The cutter lock of a portable magnetic drill opens when a sleeve on the arbor is turned by 28 degrees, and this spring has to turn it back. The space for it is a ring-shaped gap between the arbor's 28 mm nose and a 37 mm recess in the sleeve, 2.7 mm high. Two holes parallel to the axis, 16 mm from it, can take its ends: one in the arbor above, 2 mm wide and 3 mm deep, and one in the sleeve below, 1.5 mm wide and 4 mm deep. With the lock shut they are 29 degrees apart, and opening moves them further apart. It works at every cutter change, wet with cutting oil; yearly need 1,500.

A coil with several turns does not fit in 2.7 mm of height, so the spring is a single open ring of 1 mm wire, bent on a wire bender. Stainless spring steel 301 withstands the coolant.

The ring goes the long way round between the holes. Free, it has a mean radius of 15.5 mm and covers 330 degrees, which is tighter than the holes lie. A ring with a mean radius of 16 mm over 320 degrees would just reach from hole to hole with the lock shut, and be slack there. The legs have 0.75 mm of play in their holes, so it would let go of the sleeve nearly 3 degrees before shut, and friction would stop the sleeve earlier still. Fitting the tighter ring pulls its ends 3 mm apart, which after the play still presses the sleeve shut with about 0.6 N.

One end turns up into the arbor and the other down into the sleeve, each through a 1.5 mm bend and a 2 mm straight leg. About 2 mm of each leg sits in its hole.

Length keeps the stress down: the legs can turn in their holes, so the 28 degrees only pull the ends of the 89 mm of wire another 7.3 mm apart. With the lock open they are 10.3 mm further apart than when free. The bending stress is highest opposite the ends, about 190,000 x 1 x 10.3 / (3 x pi x 15.5 x 15.5) = 860 MPa, about half the strength of hard-drawn 301 wire.

Opening the lock spreads the ring, so once fitted it has more room outside, about 2 mm, than inside, about 1.2 mm. Near the end of the turn it may touch the recess, which adds some friction; this should be tried on samples.

The part in CadQuery (millimetres):

```python
"""Sleeve spring."""

from math import cos, radians, sin, sqrt
import cadquery as cq

WIRE_D = 1
# The ring is drawn free; fitting it pulls its ends 3 mm apart
WIRE_R = 15.5
WIRE_ARC = 330
WIRE_FROM = -15
WIRE_BEND = 1.5
WIRE_LEG = 2
WIRE_ENDS = [
    cq.Location((0, 0, 0), (0, 0, 1), angle) * cq.Location((WIRE_R, side * WIRE_BEND, 0))
    for angle, side in ((WIRE_FROM, -1), (WIRE_FROM + WIRE_ARC, 1))
]

r = WIRE_BEND


def leg_points(end, way):
    """Start, middle and end of the bend, then the tip of the leg."""
    places = ((-r, 0), (r * (sqrt(0.5) - 1), r * (1 - sqrt(0.5))), (0, r), (0, r + WIRE_LEG))
    return [
        cq.Vector(*(end * cq.Location((0, way * y, -way * z))).toTuple()[0])
        for y, z in places
    ]


start_a, mid_a, bend_a, tip_a = leg_points(WIRE_ENDS[0], -1)
start_b, mid_b, bend_b, tip_b = leg_points(WIRE_ENDS[1], 1)
middle = radians(WIRE_FROM + WIRE_ARC / 2)

path = cq.Wire.assembleEdges([
    cq.Edge.makeLine(tip_a, bend_a),
    cq.Edge.makeThreePointArc(bend_a, mid_a, start_a),
    cq.Edge.makeThreePointArc(
        start_a, cq.Vector(WIRE_R * cos(middle), WIRE_R * sin(middle), 0), start_b
    ),
    cq.Edge.makeThreePointArc(start_b, mid_b, bend_b),
    cq.Edge.makeLine(bend_b, tip_b),
])

spring = cq.Workplane("XY", origin=tip_a.toTuple()).circle(WIRE_D / 2).sweep(path)

result = spring
```
